This part closes the cable side of a sealed, motor-driven wheel hub and carries the hub on its standing 20 mm axle, in mud and rain. Measured along the axle from the wheel's middle, the hub drum ends at 35 mm, with a 128 mm bore, a 152 mm tyre seat, an O-ring in its face, and six M5 threads on a 140 mm circle with three M4 threads in every second gap between them; a 5 mm rim ring with a 128.4 mm bore holds the tyre's bead, its M5 screws pass through the cover into the drum, and the M4 screws keep the hub shut while the ring is off for a change of tyre; a 20 x 42 x 12 bearing starts at 46, a 20 x 35 x 7 shaft seal lies outside it, and a fixed arm begins at 67. Inside stands a hot motor cup, 119.1 mm across and ending at 45.5, whose heat must get out, while the bearing carries about 320 N at full pull, or 1 kN on bumps and side slopes; the yearly need is 40.

Bearing seat, seal seat and drum spigot must share one axis, so the cover is turned from 6061-T6 bar, then drilled and anodised black. Forty a year would not pay for a die-casting tool.

A 127.94 mm spigot centres it in the drum. The 5 mm flange runs out to 152 mm and continues the tyre's seat, with a taper to 148 mm that leads the bead on. The inside is bored to 120.1 mm and faced at 46, which leaves 0.5 mm to the motor cup for heat to cross.

The bearing seat is 41.98 mm. Aluminium outgrows steel by about 0.02 mm on this diameter over 40 K, so the press alone lets go near 60 C and retaining compound must hold the ring. The 50 mm boss houses bearing and seal and ends at 66.5, just 0.5 short of the fixed arm.

The part in OpenSCAD (millimetres):

```openscad
// Inner cover.

$fn = 96;

CLEAR = [[3, 3.4], [4, 4.5], [5, 5.5], [6, 6.6], [8, 9], [10, 11]];  // clearance holes, ISO 273
PRESS = 0.02;  // interference on a diameter
SLIP = 0.03;  // play on each side of the spigot
BEAD_D = 152;
RIM_W = 70;
FLANGE_T = 5;
HUB_ROOM = 46;  // to each cover's inner face
DRUM_BORE = 128;
COVER_BORE = 120.1;
COVER_T = 5;
SPIGOT_L = 5;
BOSS_D = 50;
BOSS_END = 66.5;
LIP_D = 24;
RIM_PCD = 140;
HUB_SCREWS = 6;
COVER_SCREWS = 3;
BEAD_LEAD_D = 148;
RING_TURN = 180 / HUB_SCREWS;  // the M4 holes lie between the M5 ones
WHEEL_BEARING = [20, 42, 12];
SEAL = [20, 35, 7];
eps = 0.01;

// A solid turned about z, from [diameter, z] corners.
module turned(profile) {
    rotate_extrude($fn = 360)
        polygon([for (c = profile) [c[0] / 2, c[1]]]);
}

module cover_blank() {
    rim = RIM_W / 2;
    face = HUB_ROOM + COVER_T;
    seal = HUB_ROOM + WHEEL_BEARING[2];
    spigot = DRUM_BORE - 2 * SLIP;
    seat = WHEEL_BEARING[1] - PRESS;  // N7

    outside = [
        [LIP_D, BOSS_END],
        [BOSS_D - 2, BOSS_END],
        [BOSS_D, BOSS_END - 1],
        [BOSS_D, face + 3],
        [BOSS_D + 6, face],
        [DRUM_BORE - 4, face],
        [DRUM_BORE, face - 2],
        [DRUM_BORE, rim + FLANGE_T],
        [BEAD_LEAD_D, rim + FLANGE_T],
        [BEAD_D, rim + 2]
    ];
    flange = [
        [BEAD_D, rim + 0.5],
        [BEAD_D - 1, rim],
        [spigot, rim],
        [spigot, rim - SPIGOT_L + 0.5],
        [spigot - 1, rim - SPIGOT_L]
    ];
    inside = [
        [COVER_BORE + 1, rim - SPIGOT_L],
        [COVER_BORE, rim - SPIGOT_L + 0.5],
        [COVER_BORE, HUB_ROOM],
        [seat + 1, HUB_ROOM],
        [seat, HUB_ROOM + 0.5],
        [seat, seal],
        [SEAL[1] + 1, seal],
        [SEAL[1], seal + 0.5],
        [SEAL[1], seal + SEAL[2] + 0.3],
        [LIP_D, seal + SEAL[2] + 0.3]
    ];
    turned(concat(outside, flange, inside));
}

// A ring of holes through the flange.
module flange_holes(d, count, turn = 0) {
    for (i = [0 : count - 1])
        rotate([0, 0, turn + i * 360 / count])
            translate([RIM_PCD / 2, 0, RIM_W / 2 - eps])
                cylinder(d = d, h = FLANGE_T + 2 * eps);
}

difference() {
    cover_blank();
    flange_holes(lookup(5, CLEAR), HUB_SCREWS);
    flange_holes(lookup(4, CLEAR), COVER_SCREWS, RING_TURN);
}
```
